In a hydraulic relief valve, a coil spring holds a hardened 6 mm ball on its seat. We need the small piece between spring and ball.

Take the ball's centre as zero, with the spring on the plus side. The spring is 9.4 mm outside and 6.6 inside, and its end coil should rest at +5 mm. It presses with 78 N. The valve's bore is 10.5 mm, and the piece must slide in it while the ball lifts by up to 1 mm. Oil leaves through a 6 mm side hole centred at +1.8, so don't block it. The ball must stay centred under the spring.

It works in clean mineral oil. Each drive has two valves: 1,200 pieces a year.

The piece has to centre a ball on one side and a spring on the other, and let oil past. It is turned from C360 brass, which cuts cleanly at this size and is softer than the ball, so it won't mark it.

A 90° cone takes the ball, which touches it on a ring 4.2 mm across and centres itself. The body is 9.6 mm in diameter: wide enough for the 9.4 mm spring to rest on, with 0.45 mm all round in the bore. It starts at +1.3 mm, which leaves 2.5 mm of the side hole's width open beside the ball.

Behind it a pilot of 6 mm, 4 long, enters the spring with 0.6 mm of play and keeps it central. The cone's tip ends 0.76 mm short of the spring's seat, so the metal under the pilot stays solid.

The model, in OpenSCAD:

```openscad
// Spring cup. z = 0 is the centre of the relief ball, which lies in its 90 degree cone.

$fn = 96;

BALL_D = 6;
CUP_D = 9.6;
CUP_FROM = 1.3;
CUP_TO = 5;
SPRING_PILOT_D = 6;
SPRING_PILOT_L = 4;
CUP_CHAMFER = 0.4;
PILOT_CHAMFER = 0.5;

CUP_APEX = BALL_D / 2 * sqrt(2);

top = CUP_TO + SPRING_PILOT_L;

rotate_extrude()
    polygon([
        [0, CUP_APEX],
        [CUP_APEX - CUP_FROM, CUP_FROM],
        [CUP_D / 2 - CUP_CHAMFER, CUP_FROM],
        [CUP_D / 2, CUP_FROM + CUP_CHAMFER],
        [CUP_D / 2, CUP_TO],
        [SPRING_PILOT_D / 2, CUP_TO],
        [SPRING_PILOT_D / 2, top - PILOT_CHAMFER],
        [SPRING_PILOT_D / 2 - PILOT_CHAMFER, top],
        [0, top]
    ]);
```
